In a drone's camera stabiliser, this part turns with the roll motor and carries the camera on its pitch axis; 50,000 a year, used outdoors. Measure from the centre of the roll motor's face, with z forward. That face has a 5.6 mm spigot with flats 4.4 mm apart, a 3 mm hollow shaft for the leads, and two M1.6 threads 9.4 mm apart. The pitch axis crosses at z 13.3. Round it turns the camera, a barrel 19 mm in diameter and 22.6 mm long. A 14.45 mm pitch motor enters from one side and a bearing cap with a spigot of that size from the other. Their 19 mm caps stop at 16.5 mm either side of centre, and each has a locating key 1.8 mm wide and 0.5 mm high. Leads must reach both ends of the barrel. The motors give 5 mN m at most, so alignment matters more than strength. We can't mill from solid.

Both ends of the pitch axis must line up, or the small motor wastes its torque on friction. So one rigid piece carries both seats: a U-shaped fork, die-cast in A380 aluminium, with a slide in the die for each ring. Both rings are then bored to 14.5 mm in a single pass, which sets their alignment whatever the casting does.

The arms stand 23.2 mm apart at the back, 0.3 mm clear of the barrel on each side, and open by 1° for release. The rings are 19 mm across to match the caps, which leaves 2.25 mm of wall round the bore, but only 0.8 mm where the window for the leads comes close to it. Each has a notch that clocks its cap and an M1.6 set screw underneath that holds it.

The rear bar is 2 mm thick and 9 mm high, with a 14 mm round pad where the motor bolts on. A flatted hole takes the spigot. From there the leads reach each ring through a 3 mm window and a groove under the cap. Paint finishes it for outdoors, with the bores and threads masked, as the motor has only 0.025 mm of clearance a side.

The model, in OpenSCAD:

```openscad
/* Roll fork. */

$fn = 96;
eps = 0.01;

DRAFT = 1;
M16_CLEAR = 1.8;
PITCH_Y = -72;
CAMERA_R = 9.5;
FORK_IN = 11.6;
FORK_OUT = 16.5;
FORK_BORE = 14.5;
RING_KEY = [1.8, 0.5];
RING_GROOVE = [3.4, 1.5];
SET_SCREW_X = 14.9;
FORK_BAR_Y = -58.7;
FORK_BAR_T = 2;
FORK_BAR_H = 9;
PANCAKE_PCD = 9.4;
SPIGOT_D = 5.6;
SPIGOT_FLATS = 4.4;
FORK_WINDOW = [3.7, 3];
FORK_REACH = FORK_BAR_Y - PITCH_Y;

// A round cutter, d across at z = 0, narrowing by the draft angle down to -depth.
module tapered_hole(d, depth, angle) {
    translate([0, 0, -depth])
        cylinder(h = depth + eps, r1 = d / 2 - depth * tan(angle), r2 = d / 2 + eps * tan(angle));
}

// A strip of this width, from y0 to y1 at z = 0, narrowing by the draft angle down to -depth.
module tapered_slot(width, y0, y1, depth, angle) {
    size = [width, y1 - y0];
    low = size - 2 * depth * tan(angle) * [1, 1];
    high = size + 2 * eps * tan(angle) * [1, 1];
    translate([0, (y0 + y1) / 2, -depth])
        linear_extrude(height = depth + eps, scale = [high[0] / low[0], high[1] / low[1]])
            square(low, center = true);
}

// Extrudes a front view (x, z) along y, right through the fork.
module through_y() {
    rotate([90, 0, 0])
        linear_extrude(height = 40, center = true)
            children();
}

// A ring's cored hole, the notch for its cap's key, and the groove and window that take the leads from under the cap to the roll shaft.
module ring_core() {
    translate([0, FORK_REACH, 0])
        tapered_hole(FORK_BORE - 0.4, FORK_OUT - FORK_IN + 0.3, 4);
    translate([0, FORK_WINDOW[0], 0])
        tapered_hole(FORK_WINDOW[1] + 0.2, FORK_OUT - FORK_IN + 1.3, 2);
    tapered_slot(RING_GROOVE[0], -1, FORK_REACH - 1, RING_GROOVE[1], 10);
    tapered_slot(RING_KEY[0] + 0.2, FORK_REACH, FORK_REACH + CAMERA_R - 1, RING_KEY[1] + 0.1, 10);
}

module fork_side() {
    polygon(concat(
        [
            [-CAMERA_R + 0.4, FORK_REACH - 3],
            [-FORK_BAR_H / 2, 0],
            [FORK_BAR_H / 2, 0],
            [CAMERA_R - 0.4, FORK_REACH - 3]
        ],
        [for (a = [0 : 360 / $fn : 180]) [CAMERA_R * cos(a), FORK_REACH + CAMERA_R * sin(a)]]
    ));
}

// The space between the arms, rounded at the bar and running out past their tips.
module fork_gap() {
    lean = (FORK_REACH + CAMERA_R) * tan(DRAFT);
    rise = FORK_REACH + CAMERA_R + 1 - FORK_BAR_T;
    x = FORK_IN + 2 * lean;
    z = FORK_BAR_T + 2 * rise;
    offset(r = 1.2)
        offset(delta = -1.2)
            polygon([[FORK_IN, FORK_BAR_T], [x, z], [-x, z], [-FORK_IN, FORK_BAR_T]]);
}

// The bevel under an arm's outer face.
module corner_cut() {
    bevel = [2.4, 3.2];
    over = 0.1 * bevel;
    polygon([
        [FORK_OUT - bevel[0] - over[0], -over[1]],
        [FORK_OUT + over[0], -over[1]],
        [FORK_OUT + over[0], bevel[1] + over[1]]
    ]);
}

module spigot_socket() {
    depth = FORK_BAR_T + eps;
    translate([0, 0, FORK_BAR_T])
        intersection() {
            tapered_hole(SPIGOT_D + 0.3, depth, 3);
            tapered_slot(2 * SPIGOT_D, -(SPIGOT_FLATS + 0.3) / 2, (SPIGOT_FLATS + 0.3) / 2, depth, 3);
        }
}

// The roll fork before it is bored; z runs forward along the roll axis from the rotor's face.
module fork_casting() {
    difference() {
        union() {
            difference() {
                rotate([90, 0, 90])
                    linear_extrude(height = 2 * FORK_OUT, center = true)
                        fork_side();
                through_y() fork_gap();
                for (a = [0, 180])
                    rotate([0, 0, a])
                        through_y() corner_cut();
            }
            cylinder(
                h = FORK_BAR_T,
                r1 = (FORK_BORE - 0.5) / 2 - FORK_BAR_T * tan(3),
                r2 = (FORK_BORE - 0.5) / 2
            );
        }
        spigot_socket();
        for (a = [0, 180])
            rotate([0, 0, a])
                translate([FORK_OUT, 0, 0])
                    rotate([90, 0, 90])
                        ring_core();
    }
}

difference() {
    fork_casting();
    translate([0, 0, FORK_REACH])
        rotate([0, 90, 0])
            cylinder(h = 2 * FORK_OUT + 2 * eps, d = FORK_BORE, center = true);
    for (side = [1, -1]) {
        translate([side * PANCAKE_PCD / 2, 0, -eps])
            cylinder(h = FORK_BAR_T + 2 * eps, d = M16_CLEAR);
        // M1.6, for a set screw under each ring
        translate([side * SET_SCREW_X, -CAMERA_R, FORK_REACH])
            rotate([90, 0, 0])
                cylinder(h = CAMERA_R, r = 0.8, center = true);
    }
}
```
